This short vertical shaft links two belt stages in a robot's wrist drive. Datum: underside of the lower bearing, z up.

- Two ball bearings, 12 × 28 × 8, at z 0 to 8 and 20 to 28. Loose 12 mm sleeves fill the gaps above each.
- Large pulley: 12 mm bore, hub z 40 to 54.5, slot for a 4 mm key.
- Small pulley: 10 mm bore, 20 mm long, hanging down from z −5, slot for a 3 mm key.

Both pulleys must be held endwise and come off with hand tools. Peak torque is 3.6 N m, reversing all day at up to 700 rpm. The lower belt pulls with 300 N at z −15, plus its tension. Indoor use; 300 a year.

Reversing torque on thin journals calls for steel and keys rather than set screws. I turn it from C45, mill the keyways, grind the bearing seat and blacken the rest.

A Ø16 × 5 mm collar sits between lower bearing and small pulley and locates both. Above it, one Ø12 seat 54 mm long takes bearings, sleeves and the large pulley, so everything slides on from the top. Below it is a Ø10 end 19.5 mm long.

Each end stops 0.5 mm short of its pulley's face. A washer and an M4 end screw therefore clamp the pulley, not the shaft. The threads are 12 mm deep; 1.2 mm of steel is left between thread and keyway in the thin end, 1.5 mm in the other.

At the collar, the belt's 300 N on a 10 mm lever bends the Ø10 end with 3,000 / 98 = 31 MPa, before belt tension and the keyway's notch. C45 has ample reserve.

CAD program (CadQuery, mm):

```python
"""Intermediate shaft."""

import math
import cadquery as cq

SLIP = 0.02
LEAD_IN = 0.5
PITCH = {3: 0.5, 4: 0.7, 5: 0.8, 6: 1.0, 8: 1.25}
CORE = {3: 2.5, 4: 3.3, 5: 4.2, 6: 5.0, 8: 6.8}
DRILL_POINT = 140
BEARING_BORE = 12
IDLER_END_D = 10
IDLER_END_L = 19.5
IDLER_COLLAR_D = 16
IDLER_COLLAR_T = 5
IDLER_L = 54
IDLER_THREAD = 12
WHEEL_KEY = dict(width=4, length=10, z=47, seat=BEARING_BORE, depth=2.5)  # DIN 6885
PINION_KEY = dict(width=3, length=16, z=-15, seat=IDLER_END_D, depth=1.8)  # DIN 6885


def section(*points):
    """A half section (radius, z), to be revolved about z."""
    return cq.Workplane("XZ").polyline(points).close()


def drilled_depth(m, depth):
    return depth + 2 * PITCH[m]


def point_length(d):
    return d / 2 / math.tan(math.radians(DRILL_POINT / 2))


def tapped_hole(m, depth):
    r, end = CORE[m] / 2, drilled_depth(m, depth)
    return section(
        (0, 0), (m / 2, 0), (m / 2, -depth), (r, -depth), (r, -end), (0, -end - point_length(CORE[m]))
    ).revolve(360, (0, 0, 0), (0, 1, 0))


c, seat, end, low = LEAD_IN, BEARING_BORE / 2, (IDLER_END_D - SLIP) / 2, -IDLER_COLLAR_T - IDLER_END_L
shaft = section(
    (0, low), (end - c, low), (end, low + c), (end, -IDLER_COLLAR_T),
    (IDLER_COLLAR_D / 2, -IDLER_COLLAR_T), (IDLER_COLLAR_D / 2, 0),
    (seat, 0), (seat, IDLER_L - c), (seat - c, IDLER_L), (0, IDLER_L),
).revolve(360, (0, 0, 0), (0, 1, 0))

for key in (WHEEL_KEY, PINION_KEY):
    keyway = (
        cq.Workplane("YZ", origin=(key["seat"] / 2 - key["depth"], 0, key["z"]))
        .slot2D(key["length"], key["width"], 90)
        .extrude(seat)
    )
    shaft = shaft.cut(keyway)

hole = tapped_hole(4, IDLER_THREAD)
shaft = shaft.cut(hole.translate((0, 0, IDLER_L)))
shaft = shaft.cut(hole.rotate((0, 0, 0), (1, 0, 0), 180).translate((0, 0, low)))

result = shaft
```
